To lift the blades of an indoor switch, a 12.7 mm steel shaft must push two links, each through an arm that turns rigidly with it. The link's 6 mm pin lies 34 mm from the shaft's axis, and the link runs beside the arm, with their middle planes 4.84 mm apart. With dry contacts a link carries about 385 N on a line that passes 14.6 mm from the shaft's axis; the shaft rocks through about 87°, no more than five times an hour, and 6,000 arms a year are wanted.

A flat two-eyed plate is enough to turn 385 x 0.0146 = 5.6 N m of shaft torque into a push on the link. It is blanked from DC01, which welds easily to the shaft, then tumbled.

The link's offset sets the thickness. It bends the plate sideways, most at the pin eye, where 14 - 6.2 = 7.8 mm of width remains: 385 x 4.84/(7.8 x 3.42²/6) = about 120 MPa. A 2 mm plate would reach about 360 MPa and yield, so the arm is 3.42 mm thick.

The shaft eye is 21 mm across and leaves 4 mm of steel around its 12.9 mm hole, a base for the weld fillet. The pin eye is 14 mm across with a 6.2 mm hole, which gives the pin 0.2 mm of play to turn. Straight tangents join the two eyes, so the plate widens toward the shaft, as the in-plane bending does. It is zinc-plated once welded.

The part in OpenSCAD (millimetres):

```openscad
// Arm.

$fn = 192;

PLAY = 0.2;
SHAFT_D = 12.7;
ARM_L = 34;
ARM_T = 3.42;
ARM_HUB = 10.5;
ARM_TIP = 7;
PIN_D = 6;

eps = 0.01;

// Outline round two eyes on the x axis.
module eyes(length, r0, r1) {
    hull() {
        circle(r0);
        translate([length, 0]) circle(r1);
    }
}

module arm(length, t, r0, d0, r1, d1) {
    difference() {
        linear_extrude(t, center = true) eyes(length, r0, r1);
        cylinder(h = t + 2 * eps, d = d0, center = true);
        translate([length, 0, 0])
            cylinder(h = t + 2 * eps, d = d1, center = true);
    }
}

arm(ARM_L, ARM_T, ARM_HUB, SHAFT_D + PLAY, ARM_TIP, PIN_D + PLAY);
```
